Two spare M6 threads in a washing robot's shoulder must stay closed until a plant wants to bolt something there. They sit in round bosses, 26 mm across and 5 mm high, on the flat face of a disc of 171 mm radius. Both are 157 mm from the disc's centre and 45° apart. Give us a removable closure that stays inside the disc's edge. Spray with oily cleaner reaches it all day, and it carries no load apart from its screws. One per robot makes 300 a year.

One strip over both bosses closes the two threads with two screws, and neither end can turn or get lost on its own. It carries no load, so 3.04 mm sheet is ample. Stainless 304 can stay bare, with no paint to break under the screw heads.

The strip is a curved slot on the holes' own 157 mm radius, 15 mm wide, with round ends centred 3° beyond each hole. Its outer edge is at 164.5 mm, 6.5 mm inside the disc's edge. Following the curve is for looks: a straight strip would close the threads as well, and the laser cuts both equally easily.

The 6.6 mm holes leave 4.2 mm of metal on each side. Between the bosses the strip stands 5 mm off the disc, so water can run out behind it.

The model, in CadQuery:

```python
"""Disc strip."""

from math import atan2, cos, degrees, hypot, radians, sin
import cadquery as cq

SHEET = 3.04
LID_SCREW = 6
CLEAR = {4: 4.5, 5: 5.5, 6: 6.6, 8: 9, 10: 11, 12: 13.5}


def polar(r, angle):
    return r * cos(radians(angle)), r * sin(radians(angle))


DISC_BOSSES = (polar(157, 67.5), polar(157, 112.5))

r = hypot(*DISC_BOSSES[0])
width = 15
spots = DISC_BOSSES
d = CLEAR[LID_SCREW]

first, last = (degrees(atan2(y, x)) for x, y in (spots[0], spots[-1]))
start, end = first - 3, last + 3
middle = (start + end) / 2
inner, outer = r - width / 2, r + width / 2


def tip(angle, side):
    x, y = polar(r, angle)
    dx, dy = polar(width / 2, angle + side * 90)
    return x + dx, y + dy


result = (
    cq.Workplane("XY")
    .moveTo(*polar(outer, start))
    .threePointArc(polar(outer, middle), polar(outer, end))
    .threePointArc(tip(end, 1), polar(inner, end))
    .threePointArc(polar(inner, middle), polar(inner, start))
    .threePointArc(tip(start, -1), polar(outer, start))
    .close()
    .pushPoints(spots)
    .circle(d / 2)
    .extrude(SHEET)
)
```
